Sliding guide for the vertical mast of an outdoor camera gantry: two a machine, 60 a year.

The mast is an anodised aluminium profile, 60 mm square. The guide bears on its front face, 20 mm from the plate that the guide is fixed to. The plate is 10 mm thick and can be reached from behind. Measured across from the mast's centre line, that face has an 8.2 mm slot centred at +15. A toothed rack stands on the face from -23.5 to -3.5 and moves with the mast, so the guide has to keep to the other side.

The mast slides at 75 mm/s, wet or dusty, without grease. A storm presses it on one guide with about 350 N. Play should be a few hundredths. The mast is pushed in endways at assembly. Its rear face runs on two other acetal guides, 12.45 mm thick, on shims of 0.1 to 1 mm with which the fitter sets the play.

Acetal slides dry on anodised aluminium and hardly swells in rain. The pad is milled from sheet to 19.95 mm, 0.05 short of the nominal gap; the shims behind the mast take up what profile and plates are off size.

Heat moves the fit more than rain. Acetal grows by 0.000087 per K more than aluminium, so over 30 K this pad gains 0.05 mm on its gap and the rear guide 0.03. The fitter therefore shims for 0.1 mm of play in all at 20 °C, 0.05 on each face. About 0.02 is left at 50 °C, so the mast still slides. At -10 °C it is about 0.18, more than the few hundredths wanted.

To cure that, this pad and the rear guides must be milled from semi-crystalline PET instead. It also slides dry, and grows by only about 0.000037 per K more than aluminium, which makes 0.04 mm on both together over 30 K. Shimmed for 0.07 mm in all at 20 °C, the mast then keeps 0.03 at 50 °C and has 0.11 at -10 °C, about 0.05 on each face.

It lies across the mast, 34 mm long and 14 wide, centred on the slot at +15. From -2 it stays 1.5 mm clear of the rack, and it finds flat metal on both sides of the slot. About 225 mm² touches, so 350 N presses with 1.6 MPa, which is low for acetal.

All edges of the sliding face have a 1 mm chamfer, so the mast's end rides up on entry instead of catching. Two M4 threads, 22 mm apart, take screws from behind the plate. The screws stop well short of the sliding face, and no head can ever touch the mast.

The model, in CadQuery:

```python
"""Front pad. Stands beside the rack.

Origin in the middle of the face that lies on the plate, at +15 from the mast's centre line; x runs across the mast, z points to it.
"""

import cadquery as cq

PLATE = 10
CAR_W = 96
LEAD_IN = 1
PAD_W = 14
PAD_PLAY = 0.05
MAST_W = 60
MAST_Y = 108
FRONT_PAD_PITCH = 22


def pad(length, pitch, height):
    return (
        cq.Workplane("XY")
        .box(length, PAD_W, height - PAD_PLAY, centered=(True, True, False))
        .faces(">Z")
        .edges()
        .chamfer(LEAD_IN)
        .cut(
            cq.Workplane("XY")
            .pushPoints([(-pitch / 2, 0), (pitch / 2, 0)])
            .circle(4 / 2)
            .extrude(height)
        )
    )


result = pad(FRONT_PAD_PITCH + 12, FRONT_PAD_PITCH, MAST_Y - MAST_W / 2 - CAR_W / 2 - PLATE)
```
